When the dust collector's chip drum is full, someone has to pull it out and wheel it away. Give them a handle for one hand.

It stands on a curved steel pad on the drum's side. The pad's outer face has a radius of 312 mm about the drum's axis. It is 50 mm high and about 150 mm long, and the handle sits at its mid-height. The lid's skirt reaches out to 320 mm radius, and its lower edge is 45 mm above that height.

Full, the drum weighs about 69 kg and rolls on four 42 mm wheels. If two of them meet a 10 mm threshold, they resist with 2 × 169 N × 17.9/11 = 550 N. Take that as the greatest pull, though the drum may tip first. Hands may be gloved. One handle per machine, 2,000 a year.

A bent round bar needs no tooling of its own and has no edges to hurt a hand. I chose 10 mm S235, which bends cold and welds to the pad.

Take the whole 550 N at the middle of the bar, with its ends free to turn. Over 128 mm between the corners that is 550 × 128/4 = 17,600 N·mm, or 17,600/98 = 180 MPa, against a yield point of 235 MPa. The real corners are stiff, so the stress is lower.

The grip's centre lies 357 mm from the drum's axis, which leaves 40 mm for fingers between bar and pad. Gloves set this gap: a large finger is about 23 mm thick at its root, and a work glove adds about 2 mm a side, so 27 mm has to go in before there is any room to move. A grip at 343 mm would leave only 26 mm, 1 mm less than the gloved finger itself. Between the 15 mm bends the grip is straight for 92 mm, about a hand's width.

The legs stand 110 mm apart on the pad and point at the drum's axis. They therefore meet the curved face squarely, and plain sawn ends fit it for welding.

The part in FreeCAD (millimetres):

```python
"""Drum handle. Bent bar; its legs stand square on the pad."""

import math
import FreeCAD as App
import Part
from FreeCAD import Vector

DRUM_R = 310
PULL_W = 110
PULL_OUT = 357  # leaves 40 between bar and pad for gloved fingers
PULL_D = 10
PULL_BEND = 15
PULL_PAD_T = 2
PULL_R = DRUM_R + PULL_PAD_T


def leg_of(hypotenuse, other):
    return math.sqrt(hypotenuse**2 - other**2)


def across(p):
    return Vector(p.x, -p.y, p.z)


toward = Vector(leg_of(PULL_R, PULL_W / 2), PULL_W / 2, 0) * (1 / PULL_R)
foot, knee = toward * PULL_R, toward * (PULL_OUT / toward.x)

# The bend at the knee, tangent to the leg and to the grip
turn = math.pi / 2 + math.atan2(toward.y, toward.x)
trim = PULL_BEND * math.tan(turn / 2)
bend_start = knee - toward * trim
bend_end = knee - Vector(0, trim, 0)
centre = bend_end - Vector(PULL_BEND, 0, 0)
bend_mid = centre + (knee - centre).normalize() * PULL_BEND

path = Part.Wire([
    Part.LineSegment(foot, bend_start).toShape(),
    Part.Arc(bend_start, bend_mid, bend_end).toShape(),
    Part.LineSegment(bend_end, across(bend_end)).toShape(),
    Part.Arc(across(bend_end), across(bend_mid), across(bend_start)).toShape(),
    Part.LineSegment(across(bend_start), across(foot)).toShape(),
])
profile = Part.Wire([Part.Circle(foot, toward, PULL_D / 2).toShape()])
handle = path.makePipeShell([profile], True, False)

result = handle
Part.show(result)
```
